Heights are from the floor, x from the robot's middle plane, y from its axle; mm.

- The part closes the strip between a robot's scan slot and its upper covers, round one end and half of each side. It frames two corner lamps. The same part must serve front and rear.
- Strip: from 200, where the scanners' view ends, to 230, where the covers begin.
- Outline to follow: 530 × 760, corners R90.
- Inside: a deck plate from 200 to 204.8, its edge 3.8 inside the outline. Four sheet angles on it, 40 wide and 22 high, face outward at x ±65 on the end and y 100 on the sides.
- Lamps: visible from height 210 round each corner, as far as y 195; and from 219 along the end, inward to x ±108.
- Camera: 13 mm lens barrel at x 0, height 216.
- Load: handling only. Dry rooms.
- 300 a year.

A half ring that fits both ends needs its seams at the axle, so each band ends 0.4 mm short of y 0. I make it from 3 mm acrylic, laser-cut flat and bent hot over a form of R87, which gives R90 outside. The laser leaves a clean edge, and once that is annealed, so that it doesn't craze, lamp lenses of the same acrylic can be cemented to it.

The band runs from 200 to 228, leaving 2 mm under the covers. The lamp openings are cut from the top edge instead of as closed windows, so a lens drops in from above and stands on the band. What remains below it is 10 mm high round the corner and 19 mm along the end, enough to carry a lens.

Four bonded angles hold the band, so no screw shows. The 14 mm hole gives the camera barrel 0.5 mm all round; at the rear the same hole lets air in.

The model, in CadQuery:

```python
"""Light band. The rear half; turned half round, the front one. The hole is the camera's in front, and an air inlet at the rear."""

import cadquery as cq

HALF_W, HALF_L, CORNER = 265, 380, 90
FLAT_X = HALF_W - CORNER
FLAT_Y = HALF_L - CORNER
WALL = 3
SEAM_GAP = 0.8  # a formed edge strays 0.5 and a cut one 0.3
Z_SLOT_TOP, Z_BAND_TOP, Z_LENS, Z_LENS_TAIL = 200, 228, 210, 219
LENS_X, LENS_Y, LENS_RAMP, CAMERA_Z, CAMERA_HOLE = 108, 195, 10, 216, 14


def lens_view(gap):
    """A lens from the rear, in x and z: full height round the corner, and a narrow tail toward the middle."""
    end, far, top = LENS_X + gap, HALF_W + 1, Z_BAND_TOP + 1
    return [
        (end, top),
        (end, Z_LENS_TAIL),
        (FLAT_X - LENS_RAMP + gap - 2, Z_LENS_TAIL),
        (FLAT_X + gap - 2, Z_LENS),
        (far, Z_LENS),
        (far, top),
    ]


inner_w, inner_l = HALF_W - WALL, HALF_L - WALL

band = (
    cq.Workplane("XY", origin=(0, 0, Z_SLOT_TOP))
    .moveTo(HALF_W, SEAM_GAP / 2)
    .lineTo(HALF_W, FLAT_Y)
    .tangentArcPoint((FLAT_X, HALF_L), relative=False)
    .lineTo(-FLAT_X, HALF_L)
    .tangentArcPoint((-HALF_W, FLAT_Y), relative=False)
    .lineTo(-HALF_W, SEAM_GAP / 2)
    .lineTo(-inner_w, SEAM_GAP / 2)
    .lineTo(-inner_w, FLAT_Y)
    .tangentArcPoint((-FLAT_X, inner_l), relative=False)
    .lineTo(FLAT_X, inner_l)
    .tangentArcPoint((inner_w, FLAT_Y), relative=False)
    .lineTo(inner_w, SEAM_GAP / 2)
    .close()
    .extrude(Z_BAND_TOP - Z_SLOT_TOP)
)

lens = cq.Workplane("XZ", origin=(0, LENS_Y, 0)).polyline(lens_view(0)).close().extrude(-HALF_L)
camera = cq.Workplane("XZ", origin=(0, HALF_L, CAMERA_Z)).circle(CAMERA_HOLE / 2).extrude(WALL)

result = band.cut(lens).cut(lens.mirror("YZ")).cut(camera)
```
